Two drums, each 52 mm across with centres 53 mm apart, must turn equally and oppositely through 69°, without backlash, lubricant or particles. Design the flexible link that crosses from one to the other. Two of them work side by side at 6.4 mm pitch, one for each direction.

Each end lies on a flat that runs off its drum as a tangent. It is held there by an M2.5 screw, 15 mm along the flat on one drum and 18.3 mm on the other, and by a 1.5 mm peg 3.1 mm nearer the drum. A plate clamps each end. The drums are the wrist ends of two forearms. With these folded, the link wraps 93° of the first drum and 96° of the second. The second flat is the back of a small lever on its drum, the tension tab, which a screw sets for one link and a spring loads for the other. Working tension is 30 N cold and 37 N at 120 °C, and a hard stop may reach 170 N. It runs in high vacuum for years of wafer swaps. We need 800 a year.

Fatigue sets the thickness. Between the drums the link curves first one way and then the other, so bending reverses fully. In 301 spring strip 0.05 mm thick it is 193,000 × 0.05 / 52 = 186 MPa; at 0.1 mm it would be 370 MPa.

A width of 5.5 mm leaves 0.9 mm to the neighbouring band. The section is 0.275 mm², so tension adds 109 MPa cold and 135 MPa hot. At 170 N it is 618 MPa, or about 800 MPa with bending, which calls for hard-rolled strip.

The blank is laser-cut. Its edges are polished, because cracks would start there. The screw holes are 2.7 mm. The peg holes are reamed to 1.52 mm, since the pegs fix the working length and play there would set the drums out of step. Both holes lie on the flats under the clamp plates, away from the bending. The peg hole leaves 3.98 mm of width, though, so 170 N can bring 854 MPa there. The strip must therefore be full hard, which yields at about 965 MPa. The screw hole leaves only 2.8 mm, where the whole 170 N would make 1,214 MPa. But the tightened clamp holds 300 N by friction, at least half of it ahead of that hole's centre, so only some 20 N gets that far.

The part in build123d (millimetres):

```python
"""Band, drawn wound, with the forearms folded. From the right drum's flat behind that drum, across between the drums,
and round the left one to its tension tab. The origin is midway between the drums' axes, at half the band's width."""

from math import acos, cos, degrees, radians, sin
from build123d import *

UPPER_ARM, FOREARM, PIVOT_SPACING = 370, 347.8, 53
LEAN = 0.45
CLEAR = {2.5: 2.7, 3: 3.4, 4: 4.5, 5: 5.5}
DRUM_D = 52
ANCHOR_ANGLE = 67
ANCHOR_AT = 15
BAND_END = 2.5
TAB_ANGLE = -82
TAB_PIN_AT = 18.3
BAND_W = 5.5
BAND_T = 0.05  # bends 186 MPa each way round the drums, on 135 MPa of working tension at most
PEG_D = 1.5
PEG_AHEAD = 3.1
PEG_PLAY = 0.02
SPLAY = degrees(acos((UPPER_ARM * cos(radians(LEAN)) - PIVOT_SPACING / 2) / FOREARM))  # forearm to the line through the drums' centres
BAND_CROSSING = degrees(acos((DRUM_D + BAND_T) / PIVOT_SPACING))
RIGHT, LEFT = 1, -1


def on_flat(angle, along, lift=0):
    """A point of the tangent that leaves a drum at that angle and runs toward the elbow."""
    a, r, way = radians(angle), DRUM_D / 2 + lift, 1 if angle > 0 else -1
    return r * cos(a) + way * along * sin(a), r * sin(a) - way * along * cos(a)


def flank(point, angle, z, hand=RIGHT):
    """A plane on an upright face: its normal points outward at that angle, and its x axis toward +x."""
    a, way = radians(angle), 1 if angle > 0 else -1
    return Plane((point[0], hand * point[1], z), (way * sin(a), -way * hand * cos(a), 0), (cos(a), hand * sin(a), 0))


def on_drum(hand, point):
    """A point of a forearm, seen from its wrist."""
    turned = Vector(point).rotate(Axis.Z, SPLAY)
    return hand * (PIVOT_SPACING / 2 + turned.X), turned.Y


def band_ends(ahead=0):
    return [flank(on_drum(RIGHT, on_flat(ANCHOR_ANGLE, ANCHOR_AT - ahead)), ANCHOR_ANGLE + SPLAY, 0),
            flank(on_drum(LEFT, on_flat(TAB_ANGLE, TAB_PIN_AT - ahead)), 180 - TAB_ANGLE - SPLAY, 0)]


def face(lift):
    other = BAND_T - lift
    return [on_drum(RIGHT, on_flat(ANCHOR_ANGLE, ANCHOR_AT + BAND_END, lift)),
            *(on_drum(RIGHT, on_flat(a, 0, lift)) for a in (ANCHOR_ANGLE, 120, 180 - BAND_CROSSING - SPLAY)),
            *(on_drum(LEFT, on_flat(a, 0, other)) for a in (BAND_CROSSING - SPLAY - 180, -120, TAB_ANGLE)),
            on_drum(LEFT, on_flat(TAB_ANGLE, TAB_PIN_AT + BAND_END, other))]

near, far = face(0), face(BAND_T)
with BuildPart() as band:
    with BuildSketch():
        with BuildLine():
            for points in (near, far):
                Line(points[0:2])
                ThreePointArc(points[1:4])
                Line(points[3:5])
                ThreePointArc(points[4:7])
                Line(points[6:8])
            Line(near[0], far[0])
            Line(near[-1], far[-1])
        make_face()
    extrude(amount=BAND_W / 2, both=True)
    with Locations(band_ends()):
        Hole(CLEAR[2.5] / 2, 1)
    with Locations(band_ends(PEG_AHEAD)):
        Hole((PEG_D + PEG_PLAY) / 2, 1)

result = band.part
```
